Five a year are needed of the housing behind a six-lens panel that tracks the sun, in dry air. Datum: centre of its mouth; depths run backwards. A rim with a 194.8 × 170.8 mm opening slides 8 mm over the mouth, held by eight M3 screws, two per side at ±62 mm, depth 4 mm. Its 3 mm dowels enter 8.3 mm at x = ±93.5, y = 71, and must not enter upside down. A focal plate seats at depth 108 mm on M3 screws spaced 144 × 132 mm. Six fibre holders at x = ±44.5, y = 0 and ±58 need hand access from behind, under a 134 × 156 mm cover with M3 screws at x = ±61, y = 0 and ±60. Fibres need the housing 141 mm deep. Wires enter the left wall at y = −59, depth 59, through an 18 mm grommet. M4 screws hold the floor at x = −76 and 10, depths 21 and 97. A 6 mm socket sits in the floor at x = 32, depth 127. Two M3 clip screws pass the left wall at y = 12 and −18, depth 63. If tracking stops, a lens can focus the sun on the walls; 0.1 mm aluminium foil tape lines them from depth 46 to 121 mm. Someone may press 100 N on top.

Posts, pads, bosses and a hatch in one shell, five times a year, is work for nylon powder printing: no tool to pay for, and every feature comes with the shell. White paint keeps the sun's heat down. It is no guard against a stray focus: an 88 × 57 mm lens gathers up to 5 W on about a millimetre, which would melt the nylon, so the foil must be in before the lenses are.

The shell is 194 × 170 × 141 mm with 2 mm walls, which leaves 0.4 mm of play in the rim. Thin walls hold no thread, so 5 mm pads behind the rim screws, and bosses elsewhere, take melted-in M3 inserts.

The upper side pads take the dowels: the left in a reamed 3.05 mm hole, the right in a slot 3.05 mm high and 5 mm long, lying along x, its height filed to suit a 3 mm pin. Two round holes, 187 mm apart, would have only 0.05 mm of play, while printing can put their spacing out by 0.3%, or 0.56 mm: the second dowel might not enter. The slot gives 1 mm each way, which leaves 0.44 mm for the rim's own error, and 1 mm of nylon remains at each end. The lower two are left blank, so an inverted rim is turned away. The left dowel places the rim, so a shell printed 0.3% too large grows 0.57 mm at the right wall and 0.47 mm at the bottom, more than the 0.4 mm of play. If the rim binds there, the outside of the mouth is to be sanded over its first 8 mm, before painting.

The focal plate stands on four 9 mm posts, each ribbed to the side wall. The wall foil leaves the ribs bare, so their front edges beside the plate are to be taped with foil too. On the floor the foil gives way to an aluminium floor plate, whose window at x = −72 to −32, depth 31 to 59 mm, leaves nylon bare: that is to be taped as well. A 108 × 136 mm hatch exposes all six holders and leaves a border for the cover's bosses. Screw holes in the floor are 5 mm for M4, to allow for printing tolerance. How the 2 mm top takes 100 N is to be tested.

The part in FreeCAD (millimetres):

```python
"""Tub, the housing. Seen from the front, x runs right and y up; z points to the front. The mouth lies at z = 59, so a depth is 59 - z."""

import FreeCAD as App
import Part
from FreeCAD import Vector

WIDE = {3: 3.8, 4: 5}
DOWEL_D = 3
SLIP_FIT = 0.2
HEAD_UP = 59
TUB_W, TUB_H, TUB_CORNER, TUB_EDGE, TUB_BACK, TUB_MOUTH = 194, 170, 10, 5, -82, 59
TUB_WALL, PAD_W, PAD_T, BOSS_D, INSERT_D, INSERT_L = 2, 10, 5, 9, 4, 5
GROMMET_HOLE, HATCH_W, HATCH_H, HATCH_CORNER = 18, 108, 136, 8
COVER_SCREWS = (122, 60)
WALL_SCREWS_Y, WALL_SCREWS_Z = (12, -18), -4
PORT_D = 6
PORT_Z = -68
PIN_Y = 71
PIN_PAD_Y = 76
PIN_PLAY = 0.05
PIN_SLOT = 5
RIM_T = 16
RIM_LIP = 8
SIDE_SCREWS = 124
PLATE_Z = -49
PLATE_SCREWS = (144, 132)
FLOOR_SCREWS_X = (-76, 10)
FLOOR_SCREWS_Y = 38
BOARD_AT = (16, -4)
SOCKETS = {"J1": (-42, -16.5), "J2": (-42, -3), "J3": (-42, 12.2), "J4": (-28, 30), "J5": (-18, 30), "J6": (-2, 30), "J7": (16, 30)}
RIM_FRONT = TUB_MOUTH + RIM_LIP
SIDE_SCREW_Z = (RIM_FRONT - RIM_T + TUB_MOUTH) / 2
FLOOR_HOLES = [(x, s * FLOOR_SCREWS_Y) for x in FLOOR_SCREWS_X for s in (-1, 1)]
COVER_HOLES = [(s * COVER_SCREWS[0] / 2, k * COVER_SCREWS[1]) for s in (-1, 1) for k in (-1, 0, 1)]
PIN_HOLES = [(s * (TUB_W - TUB_WALL - PAD_T) / 2, PIN_Y) for s in (-1, 1)]
PORT_X = BOARD_AT[0] + SOCKETS["J7"][0]
X, Y, Z = Vector(1, 0, 0), Vector(0, 1, 0), Vector(0, 0, 1)


def corners(width, height, at=(0, 0)):
    return [(at[0] + i * width / 2, at[1] + j * height / 2) for i in (-1, 1) for j in (-1, 1)]


def side_screws(width, height):
    """Places of the eight side screws on a box of that size, each with its direction out: four at the sides, then four at top and bottom."""
    sides = [(Vector(s * width / 2, k * SIDE_SCREWS / 2, SIDE_SCREW_Z), X * s) for s in (-1, 1) for k in (-1, 1)]
    return sides + [(Vector(k * SIDE_SCREWS / 2, s * height / 2, SIDE_SCREW_Z), Y * s) for s in (-1, 1) for k in (-1, 1)]


def wall_screws():
    """Places of the two clip screws in the left wall."""
    return [Vector(-TUB_W / 2, y, WALL_SCREWS_Z) for y in WALL_SCREWS_Y]


def block(width, height, depth, x, y, z):
    """Box centred on x and y, rising from z."""
    return Part.makeBox(width, height, depth, Vector(x - width / 2, y - height / 2, z))


def rounded_block(width, height, depth, corner, z):
    """Box centred on the z axis, rising from z, with rounded upright edges."""
    box = block(width, height, depth, 0, 0, z)
    return box.makeFillet(corner, [e for e in box.Edges if abs(e.CenterOfMass.z - z - depth / 2) < 0.001])


def round_back(shape, radius, z):
    """Round the edges that lie at height z."""
    return shape.makeFillet(radius, [e for e in shape.Edges if abs(e.CenterOfMass.z - z) < 0.001])


inside, pad_start = TUB_BACK + TUB_WALL, (SIDE_SCREWS - PAD_W) / 2
tub = round_back(rounded_block(TUB_W, TUB_H, TUB_MOUTH - TUB_BACK, TUB_CORNER, TUB_BACK), TUB_EDGE, TUB_BACK)
cavity = rounded_block(TUB_W - 2 * TUB_WALL, TUB_H - 2 * TUB_WALL, TUB_MOUTH - inside, TUB_CORNER - TUB_WALL, inside)
tub = tub.cut(round_back(cavity, TUB_EDGE - TUB_WALL, inside))

# pads for the side screws; the upper two take the dowels, which the blank lower two turn away if the front is upside down
pads = [block(PAD_T + TUB_WALL / 2, PIN_PAD_Y - pad_start, PAD_W, x, y, TUB_MOUTH - PAD_W)
        for x, y in corners(TUB_W - TUB_WALL * 1.5 - PAD_T, PIN_PAD_Y + pad_start)]
pads += [block(PAD_W, PAD_T, PAD_W, x, y, TUB_MOUTH - PAD_W)
         for x, y in corners(SIDE_SCREWS, TUB_H - 2 * TUB_WALL - PAD_T)]
tub = tub.multiFuse(pads).removeSplitter()
tub = tub.cut([Part.makeCylinder(INSERT_D / 2, TUB_WALL + PAD_T, place, out * -1) for place, out in side_screws(TUB_W, TUB_H)])
pin_r = (DOWEL_D + PIN_PLAY) / 2
tub = tub.cut(Part.makeCylinder(pin_r, PAD_W, Vector(*PIN_HOLES[0], TUB_MOUTH), Z * -1))

# the right dowel's slot takes up printing errors in the spacing
slot_x, slot_y = PIN_HOLES[1]
half = PIN_SLOT / 2 - pin_r
a = Vector(slot_x - half, slot_y - pin_r, TUB_MOUTH)
b = Vector(slot_x + half, slot_y - pin_r, TUB_MOUTH)
c = Vector(slot_x + half, slot_y + pin_r, TUB_MOUTH)
d = Vector(slot_x - half, slot_y + pin_r, TUB_MOUTH)
slot = Part.Wire([
    Part.LineSegment(a, b).toShape(),
    Part.Arc(b, Vector(slot_x + PIN_SLOT / 2, slot_y, TUB_MOUTH), c).toShape(),
    Part.LineSegment(c, d).toShape(),
    Part.Arc(d, Vector(slot_x - PIN_SLOT / 2, slot_y, TUB_MOUTH), a).toShape(),
])
tub = tub.cut(Part.Face(slot).extrude(Vector(0, 0, -PAD_W)))

# posts of the focal plate, each ribbed to the side wall
rib = (TUB_W - PLATE_SCREWS[0]) / 2 - TUB_WALL * 0.75
posts = [Part.makeCylinder(BOSS_D / 2, PLATE_Z - inside, Vector(x, y, inside)) for x, y in corners(*PLATE_SCREWS)]
posts += [block(rib, TUB_WALL, PLATE_Z - inside, x, y, inside) for x, y in corners(PLATE_SCREWS[0] + rib, PLATE_SCREWS[1])]
tub = tub.multiFuse(posts).removeSplitter()
tub = tub.cut([Part.makeCylinder(INSERT_D / 2, INSERT_L + 3, Vector(x, y, PLATE_Z), Z * -1) for x, y in corners(*PLATE_SCREWS)])

# hatch and the bosses of its cover
tub = tub.multiFuse([Part.makeCylinder(BOSS_D / 2, INSERT_L + 2, Vector(x, y, TUB_BACK)) for x, y in COVER_HOLES]).removeSplitter()
tub = tub.cut([Part.makeCylinder(INSERT_D / 2, INSERT_L + 2, Vector(x, y, TUB_BACK)) for x, y in COVER_HOLES])
tub = tub.cut(rounded_block(HATCH_W, HATCH_H, TUB_WALL, HATCH_CORNER, TUB_BACK))

# wire entry and the clips' screw holes in the left wall, and the screw holes and service port in the floor
holes = [Part.makeCylinder(GROMMET_HOLE / 2, TUB_WALL, Vector(-TUB_W / 2, -HEAD_UP, 0), X)]
holes += [Part.makeCylinder(WIDE[3] / 2, TUB_WALL, place, X) for place in wall_screws()]
holes += [Part.makeCylinder(WIDE[4] / 2, TUB_WALL, Vector(x, -TUB_H / 2, z), Y) for x, z in FLOOR_HOLES]
holes.append(Part.makeCylinder(PORT_D / 2 + SLIP_FIT, TUB_WALL, Vector(PORT_X, -TUB_H / 2, PORT_Z), Y))
tub = tub.cut(holes)

result = tub.removeSplitter()
Part.show(result)
```
